The powered knee of a walking exoskeleton turns in a fork. Two side plates, one on each face of the thigh bar, hold its bearings. One design has to serve both faces and both legs, so 200 are needed a year.

Datum: the knee axis, y to the rear, z up the thigh; angles run from +y toward +z.

- Thigh bar: y = −5 to 15. M4 screws go into it at (7, 42) and (7, 62), 4 mm dowels at (7, 32) and (7, 52).
- Bearing on the axis: 12 x 24 x 6 mm, outer ring held tight.
- Bearing cap on the outer face: six M3 screws on a 31 mm circle, the first at 0°.
- Guards: M2.5 screws at radius 23 mm, at −44°, 26°, 142° and 205°. The rear guard's wall wraps round the plate's edge from −66° to 48°, at radius 26.3 to 28.3 mm.
- Below and in front, moving parts sweep everything beyond radius 29 mm.
- Load: 775 N up the thigh on each plate.

A flat plate with all holes square through it can be turned over, so one piece fits all four places. It is milled from 7075, which gives sound small threads in thin plate.

The bearing is 6 mm wide, and so is the plate. The seat is 23.98 mm, 0.02 mm tight on the ring, with a lead-in at both faces so that the ring can enter from either side.

Round the axis the plate has a radius of 26 mm. That leaves 1.75 mm outside the M2.5 threads (0.75 mm at the faces, where the chamfer cuts in), 0.3 mm to the rear guard's wall and 3 mm to the moving parts. The M3 threads stay 2 mm clear of the bearing seat.

The neck is as wide as the thigh bar, 20 mm, and ends at z = 70. At an M4 hole it keeps (20 − 4.5) x 6 = 93 mm², so 775 N gives 8 MPa; running 5 mm off the neck's middle, it adds about 10 MPa of bending. Fillets of 15 mm in front and 6 mm behind lead the neck into the round. The edges of both faces have 1 mm chamfers.

The model, in FreeCAD:

```python
"""Fork cheek."""

import math
import FreeCAD as App
import Part
from FreeCAD import Vector

CLEAR = {2: 2.2, 2.5: 2.9, 3: 3.4, 4: 4.5, 5: 5.5}
LEAD_IN = 0.4
RING_PRESS = 0.02
BEARING_D = 24
CAP_CIRCLE = 31
CAP_SCREWS = 6
RAIL_Y = -5
BAR_REAR = 15
FORK_Y, FORK_SCREWS, FORK_DOWELS = 7, (42, 62), (32, 52)
CHEEK_T, CHEEK_R, CHEEK_TOP, CHEEK_CHAMFER = 6, 26, 70, 1
STOP_GUARD_AT = -9
STOP_GUARD_EARS = 35
HOOD_SCREW_R = 23
HOOD_SCREWS = (142, 205)

X = Vector(1, 0, 0)


def polar(angle, along, aside=0):
    """The point that lies along a ray at that angle, and aside to the left of it."""
    c, s = math.cos(math.radians(angle)), math.sin(math.radians(angle))
    return along * c - aside * s, along * s + aside * c


def ring(d, count, start=0):
    return [polar(start + 360 * k / count, d / 2) for k in range(count)]


def seat(d, depth, lead=LEAD_IN):
    """The room of a through bore with a lead-in at both ends, centred on x = 0."""
    r = d / 2
    bore = Part.makeCylinder(r, depth, Vector(-depth / 2, 0, 0), X)
    inner = Part.makeCone(r + lead, r, lead, Vector(-depth / 2, 0, 0), X)
    outer = Part.makeCone(r, r + lead, lead, Vector(depth / 2 - lead, 0, 0), X)
    return bore.multiFuse([inner, outer]).removeSplitter()


def corner_arc(start, end, centre):
    """The short arc from start to end about a centre."""
    middle = (start - centre) + (end - centre)
    middle.normalize()
    return Part.Arc(start, centre + middle * (start - centre).Length, end).toShape()


def cheek_outline():
    """The outline on the plane x = 0: a disc with an upright arm, all corners rounded."""
    top_r, rail_r, rear_r = 7, 15, 6

    # centres of the fillets between the disc and the arm
    rail = Vector(0, RAIL_Y - rail_r, math.sqrt((CHEEK_R + rail_r) ** 2 - (RAIL_Y - rail_r) ** 2))
    rear = Vector(0, BAR_REAR + rear_r, math.sqrt((CHEEK_R + rear_r) ** 2 - (BAR_REAR + rear_r) ** 2))
    disc_rail = rail * (CHEEK_R / (CHEEK_R + rail_r))
    disc_rear = rear * (CHEEK_R / (CHEEK_R + rear_r))
    arm_rail = Vector(0, RAIL_Y, rail.z)
    arm_rear = Vector(0, BAR_REAR, rear.z)

    # ends of the top fillets
    shoulder = CHEEK_TOP - top_r
    rear_side = Vector(0, BAR_REAR, shoulder)
    rear_top = Vector(0, BAR_REAR - top_r, CHEEK_TOP)
    rail_top = Vector(0, RAIL_Y + top_r, CHEEK_TOP)
    rail_side = Vector(0, RAIL_Y, shoulder)

    return Part.Wire([
        Part.Arc(disc_rail, Vector(0, 0, -CHEEK_R), disc_rear).toShape(),
        corner_arc(disc_rear, arm_rear, rear),
        Part.LineSegment(arm_rear, rear_side).toShape(),
        corner_arc(rear_side, rear_top, Vector(0, BAR_REAR - top_r, shoulder)),
        Part.LineSegment(rear_top, rail_top).toShape(),
        corner_arc(rail_top, rail_side, Vector(0, RAIL_Y + top_r, shoulder)),
        Part.LineSegment(rail_side, arm_rail).toShape(),
        corner_arc(arm_rail, disc_rail, rail),
    ])


def hood_screws():
    return [polar(angle, HOOD_SCREW_R) for angle in HOOD_SCREWS]


def stop_guard_screws():
    return [polar(STOP_GUARD_AT + k * STOP_GUARD_EARS, HOOD_SCREW_R) for k in (-1, 1)]


profile = Part.Face(cheek_outline())
profile.translate(Vector(-CHEEK_T / 2, 0, 0))
cheek = profile.extrude(Vector(CHEEK_T, 0, 0))
rims = [e for e in cheek.Edges if abs(abs(e.CenterOfMass.x) - CHEEK_T / 2) < 1e-4]
cheek = cheek.makeChamfer(CHEEK_CHAMFER, rims)

cheek = cheek.cut(seat(BEARING_D - RING_PRESS, CHEEK_T))
for d, holes in (
    (2.5, [*hood_screws(), *stop_guard_screws()]),
    (3, ring(CAP_CIRCLE, CAP_SCREWS)),
    (CLEAR[4], [(FORK_Y, z) for z in FORK_SCREWS]),
    (4, [(FORK_Y, z) for z in FORK_DOWELS]),
):
    for y, z in holes:
        cheek = cheek.cut(Part.makeCylinder(d / 2, CHEEK_T + 2, Vector(-CHEEK_T / 2 - 1, y, z), X))

result = cheek
Part.show(result)
```
